At the tail of a sliding rail we need a carrier for three M10 × 1 shock absorbers, 43.5 mm of thread each. Datum, with the arm at its end position: swivel axis z = 0, the tail towards −z, x across, y out from the base.

The rail is 15 mm wide, y = 50 to 60, and ends at z = −110. It has holes for M4 screws at z = −67.5 and −87.5, heads on the y = 50 side.

Two absorbers meet fixed stops at x = ±29, y = 58.5; their front faces stand at z = −76.5. The third, at x = 0, y = 97.5, has its face at z = −83 and meets a 10 mm piston rod, which may sit 1.5 mm off centre in x. Loads: 140 N on one outer absorber, 350 N on the middle one.

Switches at x = ±47, y = 82 need a 6 × 15 mm magnet, lying along z, about 20 mm away. The bar moves, so keep it light. Yearly need: 300.

Light and stiff, with threads in three places: I mill it from 6061 and anodise it. The bar is 22.5 mm thick, so each absorber has a long thread and a flat back for its lock nut.

Its outline follows the jobs. Two wings hold the outer absorbers and, at x = ±46.5, y = 63, the magnets, some 19 mm from the switches. A 28 mm wide lug rises to the middle absorber. At its foot, 350 N on a 27 mm arm makes only about 4 MPa.

A 15.1 mm notch fits over the rail and keeps the bar square. A tail reaches 20 mm forward so that both M4 screws find thread.

The middle absorber's face lies 2.5 mm behind the bar's front, so the rod has to enter. A slot 14 × 11 mm, 4 mm deep, leaves it 2 mm to each side. The magnets go into blind 6.1 mm holes from the front, with a 4.1 mm vent behind each.

The part in FreeCAD (millimetres):

```python
"""Crossbar."""

import FreeCAD as App
import Part
from FreeCAD import Vector
from math import radians, sqrt, tan

BREAK = 0.5
RAIL_WIDE = 15
RAIL_H = 10
RAIL_W = 50
RAIL_TIP = 171
RAIL_PITCH = 20
RAIL_END = 18.5
RAIL_FACE = RAIL_W + RAIL_H
RAIL_HOLES = [RAIL_TIP - RAIL_END - k * RAIL_PITCH for k in (0, 1, 2, 3, 5, 7, 11, 12)]
BAR_U, BAR_FRONT_U, BAR_W, BAR_FRONT_W, BAR_HALF, BAR_BEVEL, BAR_CORNER = -103, -80.5, 49, 70.5, 53.5, 11, 2.5
BAR_LUG_R, BAR_LUG_W, BAR_FILLET, TAIL_HALF, TAIL_U, BAR_THREAD = 14, 90, 13, 11, -60.5, 8.5
NOTCH_WIDE = RAIL_WIDE + 0.1
ABSORBER_V = 29
ABSORBER_W = 58.5
ROD_ROOM_L, ROD_ROOM_W, ROD_ROOM = 14, 11, 4  # lets the piston rod in to the middle absorber, even when it sits 1.5 mm off centre
MAGNET_V, MAGNET_W, MAGNET_VENT = 46.5, 63, 4.1
MAGNET_HOLE = 6.1
MAGNET_DEPTH = 15.5
WAIT_W = 97.5
PITCH = {3: 0.5, 4: 0.7, 5: 0.8, 6: 1, 8: 1.25, 10: 1, 12: 1.75}  # M10 is fine
RUN_OUT = 2.5  # pitches of tap drill under a blind thread


def mouth(at, out):
    """The place of a hole or screw in a face that looks along out."""
    return App.Placement(Vector(*at), App.Rotation(Vector(0, 0, 1), Vector(*out)))


def drilled(d, depth, lead=0.0):
    """A hole down from z = 0, with its lead-in."""
    hole = Part.makeCylinder(d / 2, depth, Vector(0, 0, -depth))
    if lead:
        hole = hole.fuse(Part.makeCone(d / 2, d / 2 + lead, lead, Vector(0, 0, -lead))).removeSplitter()
    return hole


def tapped(d, depth):
    """A thread down from z = 0, with the tap drill's run-out."""
    core, end = d - PITCH[d], depth + RUN_OUT * PITCH[d]
    point = core / 2 * tan(radians(20))
    thread = Part.makeCylinder(d / 2, depth, Vector(0, 0, -depth))
    run_out = Part.makeCylinder(core / 2, end - depth, Vector(0, 0, -end))
    tip = Part.makeCone(0, core / 2, point, Vector(0, 0, -end - point))
    return thread.fuse(run_out).fuse(tip).removeSplitter()


def cut(part, hole, places):
    """Takes a hole out of the part at each place."""
    for place in places:
        part = part.cut(hole.transformed(place.toMatrix()))
    return part


ABSORBERS = [(ABSORBER_V, ABSORBER_W), (-ABSORBER_V, ABSORBER_W), (0, WAIT_W)]
MAGNETS = [(MAGNET_V, MAGNET_W), (-MAGNET_V, MAGNET_W)]


def crossbar_outline():
    def line(a, b):
        return Part.makeLine(Vector(*a, BAR_U), Vector(*b, BAR_U))

    def arc(*points):
        return Part.Arc(*[Vector(*p, BAR_U) for p in points]).toShape()

    foot = BAR_HALF - BAR_BEVEL
    corner_v, corner_w = BAR_HALF - BAR_CORNER, BAR_FRONT_W - BAR_CORNER
    fillet_v, fillet_w = BAR_LUG_R + BAR_FILLET, BAR_FRONT_W + BAR_FILLET

    def side(s):
        """The edges of one side, from the foot up to the lug."""
        corner_mid = (s * (corner_v + BAR_CORNER * sqrt(0.5)), corner_w + BAR_CORNER * sqrt(0.5))
        fillet_mid = (s * (fillet_v - BAR_FILLET * sqrt(0.5)), fillet_w - BAR_FILLET * sqrt(0.5))
        return [
            line((s * foot, BAR_W), (s * BAR_HALF, BAR_W + BAR_BEVEL)),
            line((s * BAR_HALF, BAR_W + BAR_BEVEL), (s * BAR_HALF, corner_w)),
            arc((s * BAR_HALF, corner_w), corner_mid, (s * corner_v, BAR_FRONT_W)),
            line((s * corner_v, BAR_FRONT_W), (s * fillet_v, BAR_FRONT_W)),
            arc((s * fillet_v, BAR_FRONT_W), fillet_mid, (s * BAR_LUG_R, fillet_w)),
            line((s * BAR_LUG_R, fillet_w), (s * BAR_LUG_R, BAR_LUG_W)),
        ]

    bottom = line((-foot, BAR_W), (foot, BAR_W))
    lug = arc((BAR_LUG_R, BAR_LUG_W), (0, BAR_LUG_W + BAR_LUG_R), (-BAR_LUG_R, BAR_LUG_W))
    return Part.Face(Part.Wire([bottom, *side(1), lug, *reversed(side(-1))]))


def rod_room():
    r = ROD_ROOM_W / 2
    v = ROD_ROOM_L / 2 - r
    z = BAR_FRONT_U - ROD_ROOM
    ends = [Part.makeCylinder(r, ROD_ROOM, Vector(x, WAIT_W, z)) for x in (-v, v)]
    middle = Part.makeBox(2 * v, ROD_ROOM_W, ROD_ROOM, Vector(-v, WAIT_W - r, z))
    return middle.multiFuse(ends).removeSplitter()


bar = crossbar_outline().extrude(Vector(0, 0, BAR_FRONT_U - BAR_U))
bar = bar.makeChamfer(BREAK, [e for e in bar.Edges if abs(e.CenterOfMass.z - BAR_U) < 0.01])
tail = Part.makeBox(2 * TAIL_HALF, BAR_FRONT_W - BAR_W, TAIL_U - BAR_FRONT_U, Vector(-TAIL_HALF, BAR_W, BAR_FRONT_U))
bar = bar.fuse(tail).removeSplitter()
bar = bar.cut(Part.makeBox(NOTCH_WIDE, RAIL_FACE, TAIL_U - BAR_U, Vector(-NOTCH_WIDE / 2, 0, BAR_U)))
bar = cut(bar, drilled(10, BAR_FRONT_U - BAR_U), [mouth((*p, BAR_U), (0, 0, -1)) for p in ABSORBERS])
bar = bar.cut(rod_room())
bar = cut(bar, drilled(MAGNET_VENT, BAR_FRONT_U - BAR_U, BREAK), [mouth((*p, BAR_U), (0, 0, -1)) for p in MAGNETS])
bar = cut(bar, drilled(MAGNET_HOLE, MAGNET_DEPTH, BREAK), [mouth((*p, BAR_FRONT_U), (0, 0, 1)) for p in MAGNETS])
bar = cut(bar, drilled(4, BAR_FRONT_W - RAIL_FACE), [mouth((0, RAIL_FACE, RAIL_HOLES[-2]), (0, -1, 0))])
bar = cut(bar, tapped(4, BAR_THREAD), [mouth((0, RAIL_FACE, RAIL_HOLES[-1]), (0, -1, 0))])

result = bar.removeSplitter()
Part.show(result)
```
